Four upright screws raise the carriage of a thickness planer. This one is turned by the hand crank and drives the other three through a chain. Heights are in mm above the bench.

- A ball bearing, bore 10, sits at 60 to 68 and takes thrust both ways.
- Below it, at 50 to 60, goes the chain sprocket: bore 8.05, with a flat 3.25 from the axis.
- The carriage's nut is 9/16-16 UN and 35 long. Its upper face travels from 126 to 279 and must go no higher.
- A plain bush, bore 10, steadies the spindle at 428 to 435.
- The crank's hub fills 435.5 to 450.5: bore 10, a flat 4.05 from the axis, and an M5 screw from above.
- Torque is 2.8 N m at most; the nut pushes down with 200 N, and up with 2,000 N when cranked against a stop.
- 4,000 a year, working in wood dust.

The spindle is turned in C45 from 16 mm bright bar, 411 mm long, and steps down toward both ends so that everything slides on from its own side.

The bar's full 16 mm is kept from 279.4 to 427. It leaves a ledge round the thread, 0.45 mm wide inside its 0.4 mm chamfer, and the nut stops against it. A 12.2 mm relief below the ledge lets the threading tool run out.

At the bottom, a 12.2 mm shoulder rests on the bearing's inner ring and carries the downward load. For the upward load, an M6 thread under the sprocket takes a nut that clamps the sprocket's hub against the same ring.

Torque passes through flats, 3.2 mm from the axis at the sprocket and 4 mm at the crank. The M6 thread's 4.5 mm relief is weakest: 2,000 N gives 126 MPa there. The crank's flat starts 0.5 mm below the hub, so the hub seats on the spindle's end and not on the flat's shoulder.

The model, in OpenSCAD:

```openscad
// Crank spindle.

$fn = 96;

PITCHES = [[3, 0.5], [4, 0.7], [5, 0.8], [6, 1], [8, 1.25], [12, 1.75]];
EDGE = 0.4;  // chamfer on turned corners
DECK = 68;
BED = 84;
TOP = 434;
THREAD = 14.29;
SPROCKET_L = 10;
SPROCKET_Z = DECK - 8 - SPROCKET_L;
HUB_Z = 435.5;
HUB_BORE = 15;
CUT_R = 25.4;
THICKNESS = 156;
OVERRUN = 2;
HEAD_Z = BED + THICKNESS + CUT_R;
NUT_Z = [-20, 12];
EPS = 0.01;

// [r, z] along a shaft that is given as [z, [d, z], [d, z], ...], with its corners chamfered.
function contour(steps) = [
    for (i = [1 : len(steps) - 1])
        let (
            d = steps[i][0],
            end = steps[i][1],
            start = i > 1 ? steps[i - 1][1] : steps[0],
            before = i > 1 ? steps[i - 1][0] : 0,
            after = i < len(steps) - 1 ? steps[i + 1][0] : 0
        )
        each concat(
            d - before > 2 * EDGE ? [[d / 2 - EDGE, start], [d / 2, start + EDGE]] : [[d / 2, start]],
            d - after > 2 * EDGE ? [[d / 2, end - EDGE], [d / 2 - EDGE, end]] : [[d / 2, end]]
        )
];

// Grooves are [d, z, z]; flats [distance from the axis, z, z] face +x.
module shaft(steps, grooves = [], flats = []) {
    difference() {
        rotate_extrude()
            difference() {
                polygon(concat([[0, steps[0]]], contour(steps), [[0, steps[len(steps) - 1][1]]]));
                for (g = grooves)
                    polygon([[g[0] / 2, g[1]], [g[0] / 2 + 4, g[1]], [g[0] / 2 + 4, g[2]], [g[0] / 2, g[2]]]);
            }
        for (f = flats)
            translate([f[0], -8, f[1]])
                cube([5, 16, f[2] - f[1]]);
    }
}

// A thread of size d, down the axis from z, drilled three pitches deeper.
module tapped(z, d, depth) {
    pitch = lookup(d, PITCHES);
    drilled = depth + 3 * pitch;
    difference() {
        children();
        translate([0, 0, z - depth])
            cylinder(d = d, h = depth + EPS);
        translate([0, 0, z - drilled])
            cylinder(d = d - pitch, h = drilled + EPS);
    }
}

NUT_STOP = HEAD_Z + NUT_Z[1] + OVERRUN;
SPROCKET_STOP = DECK - 8 + 0.2;
ROOT = 1;  // the sprocket's seat runs this far into the spindle
SPROCKET_SEAT = [SPROCKET_Z - 10.5, [6, SPROCKET_Z + 0.4], [7.95, SPROCKET_STOP + ROOT]];
SPINDLE_LOW = [SPROCKET_STOP, [10.01, DECK], [12.2, DECK + 5], [THREAD, NUT_STOP], [16, TOP - 7]];
CRANK_SPINDLE = concat(SPINDLE_LOW, [[9.9, HUB_Z + HUB_BORE]]);
SPINDLE_RELIEFS = [[4.5, SPROCKET_Z - 1.6, SPROCKET_Z + 0.4], [12.2, NUT_STOP - 3.15, NUT_STOP]];
SPINDLE_FLAT = [3.2, SPROCKET_Z, SPROCKET_STOP + ROOT + EPS];
CRANK_FLAT = [4, HUB_Z - 0.5, HUB_Z + HUB_BORE + EPS];  // the hub seats on the spindle's end, clear of the flat's shoulder

module spindle() {
    tapped(HUB_Z + HUB_BORE, 5, 11)
        union() {
            shaft(SPROCKET_SEAT, [SPINDLE_RELIEFS[0]], [SPINDLE_FLAT]);
            shaft(CRANK_SPINDLE, [SPINDLE_RELIEFS[1]], [CRANK_FLAT]);
        }
}

spindle();
```
